- Couples a fork's driven arm to a servo's output shaft. The user fits it, and may take it off again.
- Datum: the shaft's tip, z = 0, outward positive.
- Shaft: brass, 25 square-vee grooves, 5.9 mm across the tips and 5.2 at the roots, full depth for 3.1 mm; its tip has a 0.25 mm chamfer and an M3 thread 6 mm deep. M3 × 6 pan head screw, head 5.6 mm.
- The case's ring face lies at z = −3.2 and must not be touched. Raised parts leave a radius of 10.75 mm.
- Fork arm: inner face at z = 0.5, 9 mm centre hole, four screws on a 13 mm circle.
- 2.45 N m at stall, both ways.
- One per servo: 30,000 a year.

The question is whether a plastic socket can hold the stall torque. It grips the spline over 3 mm, of which about 2.4 mm is at full depth, with 0.25 mm of flank height. If all 25 teeth share, the pressure is 866 N / (25 × 0.25 × 2.4) = 58 MPa. PA6-GF30 should take that; repeated stalls are to be tested. A moulded socket also costs no cutting time.

The socket's floor rests on the shaft's tip, which leaves 0.2 mm between hub and case. The floor is only 0.5 mm thick up to the arm's face, so a crown 8 mm across adds 0.7 mm under the screw's head and stands in the arm's 9 mm hole. The screw still reaches 4.8 mm into the shaft.

The rim is 19.7 mm across, with four 1.7 mm holes for the arm. Each of those screws sees 2.45 / (4 × 0.0065) = 94 N.

The model, in build123d:

```python
"""Drive disc. Here z = 0 is the face against the arm, 0.5 mm outside the shaft's tip, and Z points toward the servo."""

from math import asin, cos, degrees, radians, sin, tan
from build123d import *

EDGE = 0.1


def polar(start, radius, angle):
    return start[0] + radius * cos(radians(angle)), start[1] + radius * sin(radians(angle))


SPLINE_TEETH = 25
SPLINE_ROOT = 5.2
SPLINE_D = 5.9
DISC_D = 19.7
DISC_HEIGHT = 3.1
DISC_HUB = 7.7
DISC_CIRCLE, DISC_HOLE, DISC_SINK, DISC_SMALL_HOLE, DISC_DIMPLE = 13, 1.7, 2.7, 1.4, (1.3, 0.2, 22.5)
DISC_RECESS = 8
DRIVE_HUB_HEIGHT, DRIVE_SOCKET_DEPTH, DRIVE_CROWN, DRIVE_SCREW_HOLE, SPLINE_PLAY = 0.4, 3, 0.7, 3.2, 0.02
UP = (Align.CENTER, Align.CENTER, Align.MIN)


def level(z):
    return Plane.XY.offset(z)


def slope(height, angle):
    return abs(height) * tan(radians(angle))


def rounds(places, z0, z1, d0, d1=None, mode=Mode.ADD):
    """A round boss or hole at each place, from level z0 to z1; with d1 it tapers."""
    with Locations(*[(*place, min(z0, z1)) for place in places]):
        if d1 is None:
            Cylinder(d0 / 2, abs(z1 - z0), align=UP, mode=mode)
        else:
            low, high = (d0, d1) if z0 < z1 else (d1, d0)
            Cone(low / 2, high / 2, abs(z1 - z0), align=UP, mode=mode)


def hole(places, mouth, bottom, d, lead=None):
    """A straight hole; lead is the diameter of the chamfer at its mouth."""
    rounds(places, mouth, bottom, d, mode=Mode.SUBTRACT)
    if lead:
        rounds(places, mouth, mouth + (lead - d) / 2 * (1 if bottom > mouth else -1), lead, d, Mode.SUBTRACT)


def disc(hub_height):
    """The rim with its hub and holes; the hub, which faces the servo, is on top."""
    dimple_d, dimple_depth, dimple_angle = DISC_DIMPLE
    with BuildPart() as blank:
        Cone(DISC_D / 2, DISC_D / 2 - slope(DISC_HEIGHT, 3), DISC_HEIGHT, align=UP)
        fillet(blank.edges().sort_by(Axis.Z)[-1], 0.3)
        rounds([(0, 0)], DISC_HEIGHT, DISC_HEIGHT + hub_height, DISC_HUB, DISC_HUB - 0.1)
        fillet(blank.edges().sort_by(Axis.Z)[-1], 0.2)
        hole([polar((0, 0), DISC_CIRCLE / 2, 90 * k) for k in range(4)], DISC_HEIGHT, 0, DISC_HOLE, DISC_SINK)
        hole([polar((0, 0), DISC_CIRCLE / 2, 90 * k + 45) for k in range(4)], DISC_HEIGHT, 0, DISC_SMALL_HOLE)
        rounds([polar((0, 0), DISC_CIRCLE / 2, dimple_angle)], DISC_HEIGHT, DISC_HEIGHT - dimple_depth, dimple_d, dimple_d - 2 * dimple_depth, Mode.SUBTRACT)
    return blank.part


mouth, pitch = DISC_HEIGHT + DRIVE_HUB_HEIGHT, 360 / SPLINE_TEETH
# the socket's flanks follow those of the spline, moved out by SPLINE_PLAY; its teeth stop short of the spline's roots
land, crest = SPLINE_ROOT / 2 + EDGE, SPLINE_D / 2 + SPLINE_PLAY

def flank(radius):
    return 45 - degrees(asin((SPLINE_ROOT / 2 + SPLINE_PLAY) / radius * sin(radians(45))))

tooth = [(crest, -flank(crest)), (land, -flank(land)), (land, flank(land)), (crest, flank(crest))]
with BuildPart() as drive:
    add(disc(DRIVE_HUB_HEIGHT))
    rounds([(0, 0)], 0, -DRIVE_CROWN, DISC_RECESS, DISC_RECESS - 0.4)
    with BuildSketch(level(mouth)):
        Polygon(*[polar((0, 0), radius, k * pitch + angle) for k in range(SPLINE_TEETH) for radius, angle in tooth], align=None)
    extrude(amount=-DRIVE_SOCKET_DEPTH, mode=Mode.SUBTRACT)
    rounds([(0, 0)], mouth, mouth - 0.5, SPLINE_D + 0.2, SPLINE_ROOT - 0.1, Mode.SUBTRACT)
    hole([(0, 0)], mouth, -DRIVE_CROWN, DRIVE_SCREW_HOLE)

result = drive.part
```
